- Purpose: hold a mower wheel's axle in two bearings, join the gearmotor to it, and close the chassis wall.
- Datum: the chassis's seating face; outward is positive, in mm along the axle.
- Chassis: opening 60.2 across; a 60 × 2 O-ring in a recess 1.5 deep and 65.4 across; four 3.9 screws on a 79 circle, at 45°.
- Motor plate: outer face at −4, 58 across, four 2.9 screws on a 50 circle at 0° and 90°. Gearbox screw heads reach 0, within a 42 circle.
- Bearings: 15 × 32 × 9 from +1 to +10; 12 × 28 × 8 from +19 to +27. The axle's collar pushes the first outward, its circlip the second inward.
- Shaft seal: 12 × 30 × 7, from +29 to +36.
- Wheel: hub starts at +38, middle at +50.
- Load: 353 N across the wheel's middle; 6.2 N m motor reaction.
- Wet, muddy; 60,000 a year.

Both bearings push toward each other, so the housing has a shoulder for each between them, at +10 and +19. Thrust either way ends in the moulding, not in the gearbox.

Glass-filled nylon is moulded in a two-part mould: the core forms the inner bearing's seat, the cavity the outer one's and the seal's. Eight ribs in each bearing's seat crush by 0.2 mm on the diameter, which spares the wall the strain of a full press fit.

A 3 mm flange squeezes the O-ring from 2 to 1.5 mm, and a 59.8 mm spigot centres it. The web starts at +0.5, just clear of the gearbox's screw heads. Four posts reach down from it to the motor plate.

The shock bends the neck with 353 N × 45 mm = 16 N m just outside the web. On a tube of about 38 over 32 mm that is some 6 MPa. Eight tapering ribs tie neck and flange together. The end stops at +36.5, 1.5 mm from the wheel.

The model, in CadQuery:

```python
"""Bearing housing. Two bearings lie against the shoulders in its middle, and take the wheel's weight, tilt and thrust off the gearbox.

z runs outward along the axle from the mower's middle; the chassis's seating face, the brief's datum, lies at z = 146 (PAD_X)."""

import math
import cadquery as cq

SMALL_PILOT = 2.3
SMALL_BOSS = 6.4
LARGE_CLEAR = 4.4
PRESS = 0.2  # a moulded seat's interference: twice the mould's tolerance
PAD_X = 146
PLATE_X = 139.5
PLATE_T = 2.5
PLATE_PCD = 50
SPIGOT_D = 60
HOUSING_PCD = 79
AXLE_D = 12
INNER_X = 147
OUTER_X = 165
SEAL_X = 175
INNER_BEARING = (15, 32, 9)
OUTER_BEARING = (AXLE_D, 28, 8)
AXLE_SEAL_D = 30
DRAFT = 1


def lean(height, draft=DRAFT):
    return abs(height) * math.tan(math.radians(draft))


def boss(points, d, z0, z1, draft=DRAFT):
    """A round boss or hole at each of the points, that is d across at z0 and narrows toward z1."""
    cone = cq.Solid.makeCone(d / 2, d / 2 - lean(z1 - z0, draft), abs(z1 - z0), cq.Vector(0, 0, z0), cq.Vector(0, 0, z1 - z0))
    return points.eachpoint(lambda loc: cone.moved(loc), True)


def turned(points):
    """Revolves the section (radius, z) about z."""
    return cq.Workplane("XZ").polyline(points).close().revolve(360, (0, 0, 0), (0, 1, 0))


def ribbed_seat(d, mouth, floor, draft):
    """A moulded seat for a bearing: eight ribs crush to its ring, so the wall isn't strained."""
    ribs = cq.Workplane("XY").polarArray((d - PRESS + 2.9) / 2, 22.5, 360, 8)
    return boss(cq.Workplane("XY"), d + 0.4, mouth, floor, 0.6).cut(
        boss(ribs, 2.9 + lean(mouth - floor, draft), floor, mouth, draft)
    )


INNER_END = INNER_X + INNER_BEARING[2]

inner, web, r, seal = PLATE_X + PLATE_T, PAD_X + 0.5, SPIGOT_D / 2 - 0.1, (AXLE_SEAL_D - PRESS) / 2
plate_screws = cq.Workplane("XY").polarArray(PLATE_PCD / 2, 0, 360, 4)

housing = cq.Workplane("XY", origin=(0, 0, PAD_X)).circle(SPIGOT_D / 2 + 4.5).extrude(3)
for angle in (45, -45):
    housing = housing.union(
        cq.Workplane("XY", origin=(0, 0, PAD_X)).slot2D(HOUSING_PCD + 11, 11, angle).extrude(3)
    )
housing = housing.union(
    turned([
        (0, inner), (r - 0.5, inner), (r, inner + 0.6), (r, PAD_X + 3), (r - 1, web + 3), (20.4, web + 3),
        (19.2, web + 4.5), (19, INNER_END + 1), (18, INNER_END + 3), (17.6, SEAL_X + 7.5), (0, SEAL_X + 7.5),
    ])
)

rib = (
    cq.Workplane("XY", origin=(0, 0, PAD_X + 2))
    .moveTo(21.5, 0)
    .rect(23, 2.4)
    .workplane(offset=SEAL_X - 1 - (PAD_X + 2))
    .moveTo(14, 0)
    .rect(8, 1.6)
    .loft(ruled=True)
)
for i in range(8):
    housing = housing.union(rib.rotate((0, 0, 0), (0, 0, 1), 45 * i))

cavity = (
    turned([
        (0, inner), (r - 2.7, inner), (r - 2.8, web), (14, web), (13.9, OUTER_X - 2.4), (12, OUTER_X - 2.4),
        (12, SEAL_X), (seal - 0.06, SEAL_X), (seal + 0.03, SEAL_X + 7), (seal + 0.5, SEAL_X + 7.5), (0, SEAL_X + 7.5),
    ])
    .union(ribbed_seat(INNER_BEARING[1], web, INNER_END, 0.6))
    .union(ribbed_seat(OUTER_BEARING[1], SEAL_X, OUTER_X, 0.6))
    .cut(boss(plate_screws, SMALL_BOSS, inner, web + 1, -DRAFT))
)

housing = (
    housing.cut(cavity)
    .union(boss(plate_screws, SMALL_BOSS + 0.2, web + 2, inner + 12))
    .cut(boss(plate_screws, SMALL_PILOT + 0.1, inner, inner + 9.5, 0.5))
    .cut(
        cq.Workplane("XY", origin=(0, 0, PAD_X))
        .polarArray(HOUSING_PCD / 2, 45, 360, 4)
        .circle(LARGE_CLEAR / 2)
        .extrude(3)
    )
)

result = housing
```
